We need a carrier on the side of a robot's turret for the cover over its cable crossing. Use x forward from the turning axis and z up from the base, in mm.

The turret offers a flat deck, left as cast, with four M8 threads at (−185, 335), (−185, 385), (22, 335) and (−2, 372), and three more at x −241, z 316, 357 and 398. These last three also hold the cover. Cables leave the deck through a window x −165 to −25, z 318 to 392, and enter the swinging arm round the shoulder axis at (150, 580). The arm turns 3 mm behind the deck's plane.

The cover has a 10 mm flange and seven M6 screws, at (249, 501), (252, 593), (187, 658), (93, 654), (34, 588), (−38, 501) and (−137, 428). A cable bracket needs two M5, 20 apart, at (58, 442) and (74, 430). 400 a year.

Only the lower part of this piece rests on the deck; the rest stands free beside a moving arm with 3 mm to spare. It must therefore be flat and stiff, and a single laser-cut S235 plate of 6.35 mm does that without ribs or bends. The deck under it has to be as true: left as cast, 1 mm out of true over its 110 mm of height puts the plate's top about 3.5 mm out, which can bring it against the arm. The turret's designer is therefore asked to cast the deck with 3 mm of stock wherever the plate lies on it, and to mill it to the deck's plane, true within 0.2 mm over that height. This moves the plate's top by 0.7 mm at most. The plate is drawn to lie on that plane.

The thickness also gives about six turns for the cover's M6 screws, so the cover comes off from outside with no nuts near the arm. The bracket's two M5 are tapped in the same way. The deck screws pass through 9 mm holes.

Two windows let the cables through: one matches the deck's, and a round one of 168 mm lies at (146, 562), close to the shoulder axis, where the cables have to twist. The outline, about 529 × 383 mm, follows the cover's rim.

The part in build123d (millimetres):

```python
"""Cover back, laid flat: x and y are the turret's x and z, and z runs from the cover's side, at 0, to the deck's."""

import math
from collections import namedtuple
from build123d import *

PEDESTAL_H = 700
SHOULDER_X, SHOULDER_Z = 150, 580
ARM_LENGTH = 900
HEADING, LEAN, FOLD = 118, 32, 37.5  # the turret from +x, the lower arm from upright, the forearm from square to it
BASE = Pos(0, 0, PEDESTAL_H)
TURRET = BASE * Rot(0, 0, HEADING)
SHOULDER = TURRET * Pos(SHOULDER_X, 0, SHOULDER_Z)
ARM = SHOULDER * Rot(0, LEAN, 0)
HEAD = ARM * Pos(0, 0, ARM_LENGTH)
ELBOW = HEAD * Rot(0, FOLD, 0)
PITCH = {3: 0.5, 4: 0.7, 5: 0.8, 6: 1, 8: 1.25, 10: 1.5, 12: 1.75, 16: 2, 20: 2.5}
TAP_DRILL = {3: 2.5, 4: 3.3, 5: 4.2, 6: 5, 8: 6.8, 10: 8.5, 12: 10.2, 16: 14, 20: 17.5}
CLEARANCE = {3: 3.4, 4: 4.5, 5: 5.5, 6: 6.6, 8: 9, 10: 11, 12: 13.5, 16: 17.5, 20: 22}
COUNTERBORE = {4: 8, 5: 10, 6: 11, 8: 15, 10: 18, 12: 20}
WAY = {"+X": Vector(1, 0, 0), "-X": Vector(-1, 0, 0), "+Y": Vector(0, 1, 0), "-Y": Vector(0, -1, 0), "+Z": Vector(0, 0, 1), "-Z": Vector(0, 0, -1)}
Hole = namedtuple("Hole", "at along d depth tap thread flat fine", defaults=(0, 0, False, 0))
Screws = namedtuple("Screws", "frame d length out level points grip sink button through", defaults=(0, False, 0))


def spot(axis, level, u, v):
    return Vector({"X": (level, u, v), "Y": (u, level, v), "Z": (u, v, level)}[axis[-1]])


def sense(out):
    return 1 if out[0] == "+" else -1


def polar(r, angle, u=0, v=0):
    return u + r * math.cos(math.radians(angle)), v + r * math.sin(math.radians(angle))


def place(frame, axis, level, at=(0, 0), turn=0, x=None):
    """A piece's place: its z along the axis, its x along u, then turned about z."""
    plane = Plane(spot(axis, level, *at), x_dir=WAY[x] if x else spot(axis, 0, 1, 0), z_dir=WAY[axis])
    return frame * plane.location * Rot(0, 0, turn)


def point(frame, *at):
    return [round(c, 4) for c in (frame * Pos(*at)).position]


def way(frame, *along):
    return [round(c, 7) for c in (frame * Pos(*along)).position - frame.position]


def corners(*points):
    """The outline of a polygon (u, v, corner radius), anticlockwise."""
    circles = []
    for a, b, c in zip(points[-1:] + points[:-1], points, points[1:] + points[:1]):
        into, out = complex(b[0] - a[0], b[1] - a[1]), complex(c[0] - b[0], c[1] - b[1])
        into, out = into / abs(into), out / abs(out)
        r = math.copysign(b[2], (out / into).imag)
        centre = complex(*b[:2]) + r * 1j * (into + out) / (1 + (out / into).real)
        circles.append((centre.real, centre.imag, r))
    return circles


def panel(u0, u1, v0, v1, r):
    return corners((u0, v0, r), (u1, v0, r), (u1, v1, r), (u0, v1, r))


def normals(outline):
    """The outward normal of the straight that leaves each circle."""
    result = []
    for a, b in zip(outline, outline[1:] + outline[:1]):
        span = complex(b[0] - a[0], b[1] - a[1])
        lean = (a[2] - b[2]) / abs(span)
        result.append(span / abs(span) * complex(lean, -math.sqrt(1 - lean**2)))
    return result


def inset(outline, by, least=3):
    """The outline moved inward; corners keep a radius of `least`."""
    if len(outline) == 1:
        return [(*outline[0][:2], outline[0][2] - by)]
    sides, circles = normals(outline), []
    for (u, v, r), a, b in zip(outline, sides[-1:] + sides[:-1], sides):
        new = math.copysign(max(math.copysign(1, r) * (r - by), min(least, abs(r))), r)
        shift = (r - by - new) * (a + b) / max(1 + (b / a).real, 1e-6)
        circles.append((u + shift.real, v + shift.imag, new))
    return circles


def arcs(outline):
    """Start, middle and end of each of the outline's arcs, as complex numbers."""
    sides, result = normals(outline), []
    for (u, v, r), a, b in zip(outline, sides[-1:] + sides[:-1], sides):
        sweep = math.copysign(math.atan2((b / a).imag, (b / a).real) * math.copysign(1, r) % math.tau, r)
        middle = a * complex(math.cos(sweep / 2), math.sin(sweep / 2))
        result.append([complex(u, v) + r * n for n in (a, middle, b)])
    return result


def contour(axis, level, outline):
    if len(outline) == 1:
        return Wire.make_circle(outline[0][2], Plane(spot(axis, level, *outline[0][:2]), x_dir=spot(axis, 0, 0.6, -0.8), z_dir=WAY["+" + axis[-1]]))
    turns = [[spot(axis, level, p.real, p.imag) for p in arc] for arc in arcs(outline)]
    edges = [e for a, b in zip(turns, turns[1:] + turns[:1]) for e in (Edge.make_three_point_arc(*a), Edge.make_line(a[2], b[0]))]
    return Wire(edges)


def block(axis, start, end, outline, draft=0, first=0, last=0, to=None, mode=Mode.ADD):
    """Extrudes the outline, with draft or lofted `to` another; first and last round the edges at its ends."""
    bottom = contour(axis, start, outline)
    if draft or to:
        top = to or inset(outline, abs(end - start) * math.tan(math.radians(draft)))
        solid = Solid.make_loft([bottom, contour(axis, end, top)], ruled=True)
    else:
        solid = Solid.extrude(Face(bottom), spot(axis, end - start, 0, 0))
    for level, radius in ((start, first), (end, last)):
        if radius:
            solid = solid.fillet(radius, edges_at(solid, axis, level))
    add(solid, mode=mode)


def edges_at(shape, axis, level):
    return [e for e in shape.edges() if all(abs(e.position_at(t).dot(WAY["+" + axis[-1]]) - level) < 1e-3 for t in (0, 0.4, 1))]


def drill(holes):
    tools = []
    for h in holes:
        mouth = [(h.tap / 2, -0.5), (h.tap / 2, h.thread), (h.d / 2, h.thread)] if h.tap else [(h.d / 2, -0.5)]
        tip = h.depth + (0 if h.flat else 0.3 * h.d)
        face = Face(Wire.make_polygon([(r, 0, z) for r, z in [(0, -0.5), *mouth, (h.d / 2, h.depth), (0, tip)]]))
        tools.append(Solid.revolve(face, 360, Axis.Z).moved(Plane(h.at, z_dir=h.along).location))
    add(tools, mode=Mode.SUBTRACT)


def tapped(out, level, points, d, thread):
    return [Hole(spot(out, level, *p), -WAY[out], TAP_DRILL[d], thread + 2 * PITCH[d], d, thread) for p in points]


def plain(out, level, points, d, depth, flat=False):
    return [Hole(spot(out, level, *p), -WAY[out], d, depth, flat=flat) for p in points]


def seen_from(frame, screws, holes):
    move = frame.inverse() * screws.frame
    return [h._replace(at=Vector(point(move, *h.at)), along=Vector(way(move, *h.along))) for h in holes]


def clearances(s, frame=None, skip=0, depth=None):
    """The screws' holes, and counterbores, in the piece that they clamp; skip: what lies between it and their heads."""
    level = s.level - sense(s.out) * skip
    holes = plain(s.out, level + sense(s.out) * s.sink, s.points, CLEARANCE[s.d], (depth or s.grip - skip) + s.sink + 0.2)
    if s.sink:
        holes += plain(s.out, level + sense(s.out) * s.sink, s.points, COUNTERBORE[s.d], s.sink, flat=True)
    return seen_from(frame or s.frame, s, holes)


def threads(s, frame=None):
    """The screws' tapped holes."""
    thread = s.through + 2 * PITCH[s.d] if s.through else math.ceil(s.length - s.grip + 1.5 * PITCH[s.d])
    return seen_from(frame or s.frame, s, tapped(s.out, s.level - sense(s.out) * s.grip, s.points, s.d, thread))


BRACKET_T = 2.28
DECK_Y, BACK_T = 187, 6.35
COVER_Y = DECK_Y + BACK_T
COVER_FLANGE = 10
COVER_RIM = [(144, 550, 129), (-178, 594, -160), (-244, 422, 10), (-244, 310, 10), (40, 378, 80)]
BACK_SCREWS = Screws(TURRET, 8, 20, "+Y", COVER_Y, [(-185, 335), (-185, 385), (22, 335), (-2, 372)], BACK_T)
COVER_SCREWS = Screws(TURRET, 6, 16, "+Y", COVER_Y + COVER_FLANGE, [*[polar(116, a, 144, 550) for a in (-25, 22, 68, 116)], (34, 588), (-38, 501), (-137, 428)], COVER_FLANGE, through=BACK_T)
TAIL_SCREWS = Screws(TURRET, 8, 30, "+Y", COVER_Y + COVER_FLANGE, [(-241, z) for z in (316, 357, 398)], COVER_FLANGE + BACK_T)  # through the cover's flange and this plate into the deck
COVER_BRACKET = place(TURRET, "+Y", COVER_Y, (66, 436), turn=130)
DUCT_Y = (184, 244)
DUCT_ANGLE = 56


def on_duct(along, across):
    return polar(across, DUCT_ANGLE + 90, *polar(along, DUCT_ANGLE))


DUCT_BRACKET = place(ELBOW, "+Y", DUCT_Y[0] + 7, on_duct(82, 0), turn=-DUCT_ANGLE)
BRACKET_SCREWS = [Screws(frame, 5, 8, "+Z", BRACKET_T, [(0, -10), (0, 10)], BRACKET_T, through=wall) for frame, wall in ((COVER_BRACKET, BACK_T), (DUCT_BRACKET, 7))]
DECK_WINDOW = panel(-165, -25, 318, 392, 22)


def make_plate(outline, t, holes=(), windows=()):
    with BuildPart() as plate:
        block("Z", 0, t, outline)
        for window in windows:
            block("Z", -1, t + 1, window, mode=Mode.SUBTRACT)
        if holes:
            drill(holes)
    return plate.part


def laid_flat(frame, axis, level):
    """The place of a plate whose x and y are the frame's u and v, with its z from `level` on."""
    return frame * Plane(spot(axis, level, 0, 0), x_dir=spot(axis, 0, 1, 0), z_dir=spot(axis, 0, 1, 0).cross(spot(axis, 0, 0, 1))).location


BACK_AT = laid_flat(TURRET, "Y", COVER_Y)
BACK_TAPS = [*threads(COVER_SCREWS, BACK_AT), *threads(BRACKET_SCREWS[0], BACK_AT)]
Flat = namedtuple("Flat", "outline t holes windows", defaults=((),))
COVER_BACK = Flat(inset(COVER_RIM, -1), BACK_T, [*clearances(BACK_SCREWS, BACK_AT), *clearances(TAIL_SCREWS, BACK_AT, COVER_FLANGE), *BACK_TAPS], [DECK_WINDOW, [(146, 562, 84)]])

result = make_plate(*COVER_BACK)
```
